This is the outlet valve of a syrup pump: it lets syrup up on the push and shuts on the return, when suction below it reaches 0.9 bar.

It goes into the open lower end of the piston's nose; call that end face zero and measure upwards. The chamber is 12 mm across at its mouth and narrows to about 11 mm some 45 mm up. Two opposite windows, 7.4 mm wide and 2.7 mm high, are centred 3.25 mm up for holding the valve. The nose is 15 mm outside at its end, and a spring of 16 mm inside diameter surrounds it and mustn't touch your part.

Syrup can be thick, and 30 mL passes in about a second. Staff pull the valve out by hand every night to wash it. Food contact; 30,000 a year.

Thick syrup would slow a loose ball, so I choose a duckbill whose lips close by their own stiffness. Silicone suits food and daily washing. The valve is pressed in a shut mould with its lips joined, then a blade slits them 7.2 mm wide, so the faces match and touch.

The passage starts 8 mm wide and narrows to lips 0.8 mm thick. Suction acts on the 12 mm chamber: 0.09 x 113 = 10 N, pulling the valve out. Two lugs, 7 mm wide and ramped on their upper side for pushing in, sit in the windows against that. The body is 12.9 mm, a press of 0.45 mm a side, and the band of it above the windows makes the seal.

A 14.6 mm flange, 2 mm thick, stops the valve at the nose's end and gives fingers something to pull. It leaves 0.7 mm a side inside the spring.

CAD program (OpenSCAD, mm):

```openscad
// Pinch valve.

$fn = 96;

DRAFT = 1;
NOSE_D = 15.8;
CHAMBER_D = 12;
VALVE_FLANGE_D = 14.6;
VALVE_FLANGE_T = 2;
VALVE_BORE = 8;
VALVE_BODY_L = 9;
VALVE_L = 16;
VALVE_PRESS = 0.45;  // tight enough to seal against full suction
LUG_W = 7;  // the valve's two lugs snap into windows in the nose
LUG_L = 2.5;
LUG_H = 1.2;
LUG_Z = 2;
BILL_D = 10;
LIP_T = 0.8;
LIP_LAND = 0.6;
SLIT_L = 7.2;
SLIT = 0.01;  // moulded shut and slit with a blade, so the lips touch
eps = 0.01;

function slope(length, angle = DRAFT) = length * tan(angle);

slit = true;

body = CHAMBER_D / 2 + VALVE_PRESS;
flange = VALVE_FLANGE_D / 2;
foot = -VALVE_FLANGE_T;

module blank() {
    rotate_extrude()
        polygon([
            [0, foot], [flange, foot], [flange, 0], [body, 0],
            [body, VALVE_BODY_L - 1.5], [BILL_D / 2, VALVE_BODY_L],
            [BILL_D / 2 - slope(VALVE_L), VALVE_L], [0, VALVE_L]
        ]);
}

// the lugs, with their lead-ins
module lugs() {
    intersection() {
        translate([0, 0, LUG_Z])
            cylinder(h = LUG_L, r1 = CHAMBER_D / 2 + LUG_H, r2 = CHAMBER_D / 2);
        translate([0, 0, LUG_Z + LUG_L / 2])
            cube([LUG_W, NOSE_D, LUG_L], center = true);
    }
}

// a profile in Y and Z, extruded across the bill
module across() {
    rotate([90, 0, 90])
        linear_extrude(height = 2 * BILL_D, center = true)
            children();
}

// the flanks of the two lips
module flank() {
    across()
        polygon([
            [BILL_D / 2 + 0.1, VALVE_BODY_L], [BILL_D / 2 + 0.1, VALVE_L + eps],
            [LIP_T, VALVE_L + eps], [LIP_T, VALVE_L]
        ]);
}

// the passage narrows to the lips
module wedge() {
    across()
        polygon([
            [-VALVE_BORE / 2 - 0.1, foot - 2 * eps], [VALVE_BORE / 2 + 0.1, foot - 2 * eps],
            [VALVE_BORE / 2 + 0.1, VALVE_BODY_L - 0.5], [0.15, VALVE_L - LIP_LAND],
            [-0.15, VALVE_L - LIP_LAND], [-VALVE_BORE / 2 - 0.1, VALVE_BODY_L - 0.5]
        ]);
}

module passage() {
    intersection() {
        translate([0, 0, foot - eps])
            cylinder(h = VALVE_L - foot + eps,
                     r1 = VALVE_BORE / 2 + slope(eps),
                     r2 = VALVE_BORE / 2 - slope(VALVE_L - foot));
        wedge();
    }
}

module valve() {
    difference() {
        union() {
            blank();
            lugs();
        }
        for (side = [0, 1])
            mirror([0, side, 0])
                flank();
        passage();
        if (slit)
            translate([0, 0, VALVE_L])
                cube([SLIT_L, SLIT, 4 * LIP_LAND], center = true);
    }
}

valve();
```
